- Top plate of a small classroom robot car; it carries the electronics and the sensor head. Pupils lift the 420 g car by it.
- Datum: car centre, nose toward −x, left toward −y, mm.
- M3 posts, 4.7 across flats. Below: (−44.5, ±36), (28.5, ±47.5). Above, head: (−52, ±14), (−20, ±14). Above, controller: (44.5, −18.3), (−3.8, −17.1), (11.4, 33.7), (39.4, 33.7).
- Infrared receiver board on top: M3 screw at (−29.3, −33.3); three legs at 2.54 pitch along y, centred on (−35.1, −33.3), poke through below it.
- An upright display board, 1.6 thick, ends in a tab 7.4 wide (along y) and 1.5 high at (−48, 0).
- Leads with plugs up to 12.7 x 4.6 rise behind the head, under the controller and at the left edge.
- Stay within 70 of the centre.
- Indoor use; 20,000 a year, made by a circuit board shop.

A board shop can drill and rout this plate from FR4 without a mould, and the laminate insulates the electronics above it. I use 1.6 stock. Lifting the car puts only about 1 N on each of the four lower posts.

The outline is a 120 disc. That is just enough for the front posts: their 3.2 holes leave 1.2 to the edge, and a 5.3 screw head still lies on the plate. It is the thinnest spot.

All thirteen post and screw holes are 3.2. The display's slit is 1.9 wide for the 1.6 board, so the tab drops in without force and is trapped once the plate is screwed down.

Lead openings are sized for plugs, not just wires: 7.5 x 17 behind the head, 7.5 x 20 under the controller and 19 x 9.6 at the left, with a matching one at the right. Their corners have a 2 radius for the router. A 2.4 wide slot clears the receiver's legs.

CAD program (CadQuery, mm):

```python
"""Upper deck."""

import cadquery as cq

SIDES = (-1, 1)  # left, right
PCB = 1.6
M3_HOLE = 3.2
DECK_D = 120
LONG_POSTS = [(x, side * y) for x, y in ((-44.5, 36), (28.5, 47.5)) for side in SIDES]
SIDE_SLOT_X, SIDE_SLOT_Y, SIDE_SLOT = 4.7, 46, (19, 9.6)
RIBBON_SLOT_X, RIBBON_SLOT = -16.5, (7.5, 17)
REAR_SLOT_X, REAR_SLOT = 16, (7.5, 20)  # under the controller, for the floor sensor's lead
PAN_X = -39
BASE_OFFSET = 3
BASE_HOLES = (32, 28)
BASE_POSTS = [(PAN_X + BASE_OFFSET + a * BASE_HOLES[0] / 2, b * BASE_HOLES[1] / 2) for a in SIDES for b in SIDES]
PITCH = 2.54
UNO_CORNER = (47, -32.3)
UNO_HOLES = [(13.97, 2.54), (15.24, 50.8), (66.04, 35.56), (66.04, 7.62)]
UNO_POSTS = [(UNO_CORNER[0] - v, UNO_CORNER[1] + u) for u, v in UNO_HOLES]
MATRIX_X = -48.8
MATRIX_TAB = 7.4
SLIT_W = PCB + 0.3
IR_AT = (-28.1, -33.3)
IR_HOLE_X = -1.2
IR_RECEIVER = (-7, 0, -90)
IR_SCREW = (IR_AT[0] + IR_HOLE_X, IR_AT[1])


def rounded_slots(points, size):
    return cq.Workplane("XY").pushPoints(points).rect(*size).extrude(PCB).edges("|Z").fillet(2)


result = (
    cq.Workplane("XY")
    .circle(DECK_D / 2)
    .pushPoints([(MATRIX_X + PCB / 2, 0)])
    .slot2D(MATRIX_TAB - 0.6 + SLIT_W, SLIT_W, 90)
    .pushPoints([(IR_AT[0] + IR_RECEIVER[0], IR_AT[1])])  # room for the receiver's legs
    .slot2D(2 * PITCH + 2.4, 2.4, 90)
    .pushPoints(LONG_POSTS + BASE_POSTS + UNO_POSTS + [IR_SCREW])
    .circle(M3_HOLE / 2)
    .extrude(PCB)
    .cut(rounded_slots([(SIDE_SLOT_X, side * SIDE_SLOT_Y) for side in SIDES], SIDE_SLOT))
    .cut(rounded_slots([(RIBBON_SLOT_X, 0)], RIBBON_SLOT))
    .cut(rounded_slots([(REAR_SLOT_X, 0)], REAR_SLOT))
)
```
